- Connects a lifter's fork to its carriage.
- Datum: the lower edge of the carriage's front plate, at its middle. The plate is 160 mm wide.
- The plate has four M10 threads: 40 mm each side, at 42 and 135 mm up.
- The fork's cross tube is steel, 50 mm high and 330 mm long at the back. It lies in front, from 11 to 61 mm below the datum.
- A safety belt's loop hangs down to 162 mm up.
- The load is 2,450 N, 274 mm ahead of the carriage's face. With the fork's own weight the bending moment is 700 Nm.
- The fork must come off with hand tools.
- In plain view, handled often. 600 a year.

Bending is worst at the carriage's lower edge, where the plate loses its backing. So the plate is wide at the bottom and narrows upwards: 220 mm at the lower edge, 116 mm at the top, which is enough round the upper screws. At the datum it is 190 mm wide. With 12 mm thickness, 700 Nm gives 153 MPa. At 8 mm it would be 345 MPa, just under the 355 MPa at which S355 yields.

The plate covers the tube's full 50 mm height, so the tube can be welded along both edges. Its top ends 150 mm up, 12 mm below the belt's loop.

Four 11 mm clearance holes take M10 screws from the front, where a hand tool reaches them. The upper pair, 135 mm above the edge on which the plate pivots, takes most of the pull.

The piece is laser cut, drilled and tumbled, then welded to the fork and powder coated. Its corners are rounded by 6 and 8 mm.

CAD program (CadQuery, mm):

```python
"""Fork plate. Its back lies in z = 0, on the carriage's face, and y runs up.
The origin is level with the middle of the cross tube, 36 below the carriage's lower edge.
FORK_TOP, DECK_Z and the heights in FORK_SCREWS count from the ground, 155 below that edge with the fork lowered."""

import cadquery as cq

FORK_T, FORK_TOP, FORK_HALF, FORK_SCREWS = 12, 305, (110, 58), [(x, z) for x in (-40, 40) for z in (197, 290)]
FORK_TUBE = (40, 50, 2.5)
DECK = (600, 470, 15)
DECK_Z = 160
PAN_T = 1
FORK_Z = DECK_Z - DECK[2] - PAN_T - FORK_TUBE[1] / 2


def mirrored(points):
    """The right half of an outline, from the bottom up, with its left half."""
    return [*points, *[(-p[0], *p[1:]) for p in reversed(points)]]


plate = (
    cq.Workplane("XY")
    .polyline(mirrored([(FORK_HALF[0], -FORK_TUBE[1] / 2), (FORK_HALF[1], FORK_TOP - FORK_Z)]))
    .close()
    .pushPoints([(x, z - FORK_Z) for x, z in FORK_SCREWS])
    .circle(11 / 2)
    .extrude(FORK_T)
    .edges("|Z").edges("<Y").fillet(6)
    .edges("|Z").edges(">Y").fillet(8)
)

result = plate
```
